This part joins motor, reducer and upper arm at a robot arm's elbow. Measure from the reducer's mounting face, with the output side positive. The reducer is 69.9 mm across and 36 mm long, held by eight M3 screws on a 62 mm circle. The motor's flange lies at -10 mm; the motor is 60 mm across, with a 32 mm pilot and four M4 threads on a 50 mm circle. Its shaft passes through to the reducer. The arm's clamp also meets the part at -10 mm, with a 64 mm pocket round the motor and six M3 screws on a 72 mm circle. The joint holds 35 N m. One is needed a year, for outdoor use.

Everything here is concentric, so it is turned from 6061-T6 and then drilled and tapped. A 10 mm web separates motor and reducer. Blind M3 threads enter it from both faces, the deepest to 8.5 mm, so none breaks through into the reducer's grease.

The motor's four screws are countersunk in the web, flush under the reducer. A 70 mm bore, 35 mm deep, encloses the reducer in a 5 mm wall and leaves its end 1 mm proud, so the moving side cannot rub on the housing.

At the back, a thin ring 63.9 mm across and 2 mm high centres the housing in the clamp's pocket and still lets the 60 mm motor pass. The joint's torque loads each clamp screw's place with 35 / (6 × 0.036) = 162 N, carried by friction.

The part in FreeCAD (millimetres):

```python
"""Elbow housing."""

from math import cos, radians, sin

import FreeCAD as App
import Part
from FreeCAD import Vector

PITCH = {3: 0.5, 4: 0.7, 5: 0.8, 6: 1.0, 8: 1.25}  # ISO metric coarse
CLEARANCE = {3: 3.4, 4: 4.5, 5: 5.5, 6: 6.6, 8: 9.0}  # ISO 273 medium
SUNK_HEAD = 2.24  # ISO 10642, times the thread's size
LEAD_IN = 0.5
SLIP = 0.1  # play of a pilot, on its diameter
UP = Vector(0, 0, 1)
DOWN = Vector(0, 0, -1)


def circle(pcd, count, z, start=0):
    """Points of a bolt circle about Z."""
    angles = [radians(start + 360 * k / count) for k in range(count)]
    return [Vector(pcd / 2 * cos(a), pcd / 2 * sin(a), z) for a in angles]


def level(points, z):
    return [Vector(p.x, p.y, z) for p in points]


SIZE_25 = (85, 37, 64)
REDUCERS = {"turret": (*SIZE_25, (48, 8, 5, 0), (75, 8, 4, 22.5)), "shoulder": (*SIZE_25, (48, 8, 5, 22.5), (75, 8, 4, 22.5)), "elbow": (70, 36, 52, (43, 6, 4, 0), (62, 8, 3, 22.5))}
WEB = 10
MOTOR_D = 60
MOTOR_PILOT = 32
MOTOR_BOLTS = circle(50, 4, 0, 45)
JOINT_D = 80
ELBOW_POCKET = 64
ELBOW_BOLTS = circle(72, 6, 0, 30)


def turned(*corners):
    """Revolves an outline of (diameter, z) or (diameter, z, chamfer) about Z."""
    points, outline = [Vector(c[0] / 2, 0, c[1]) for c in corners], []
    for k, (corner, p) in enumerate(zip(corners, points)):
        if len(corner) > 2:
            for q in (points[k - 1], points[(k + 1) % len(points)]):
                outline.append(p + (q - p).normalize() * corner[2])
        else:
            outline.append(p)
    half = Part.Face(Part.makePolygon(outline + outline[:1]))
    return half.revolve(Vector(0, 0, 0), Vector(0, 0, 1), 360)


def drilled(shape, way, points, d, depth):
    """Drills holes at these points; way looks out of the holes."""
    return shape.cut([Part.makeCylinder(d / 2, depth, p, way * -1) for p in points])


def mouth(shape, way, points, d, size=LEAD_IN):
    """A 45 degree chamfer at the mouth of a hole."""
    return shape.cut([Part.makeCone(d / 2 + size, d / 2, size, p, way * -1) for p in points])


def tapped(shape, way, points, size, depth):
    """A blind thread, drilled three pitches deeper."""
    shape = drilled(shape, way, points, size, depth)
    return drilled(shape, way, points, size - PITCH[size], depth + 3 * PITCH[size])


def countersunk(shape, way, points, size, depth):
    shape = drilled(shape, way, points, CLEARANCE[size], depth)
    return mouth(shape, way, points, CLEARANCE[size], (SUNK_HEAD * size - CLEARANCE[size]) / 2)


def case_bolts(joint, z):
    pcd, count, _, start = REDUCERS[joint][4]
    return circle(pcd, count, z, start)


def make_elbow_housing():
    case, length = REDUCERS["elbow"][:2]
    housing = turned((MOTOR_PILOT, -WEB, LEAD_IN), (MOTOR_D + 1, -WEB), (MOTOR_D + 1, -WEB - 2), (ELBOW_POCKET - SLIP, -WEB - 2, LEAD_IN), (ELBOW_POCKET - SLIP, -WEB), (JOINT_D, -WEB, LEAD_IN),
                     (JOINT_D, length - 1, 1.5), (case, length - 1, LEAD_IN), (case, 0), (MOTOR_PILOT, 0))
    housing = tapped(housing, UP, case_bolts("elbow", 0), 3, 6.5)
    housing = countersunk(housing, UP, MOTOR_BOLTS, 4, WEB)
    housing = tapped(housing, DOWN, level(ELBOW_BOLTS, -WEB), 3, 7)
    return housing.removeSplitter()


result = make_elbow_housing()
Part.show(result)
```
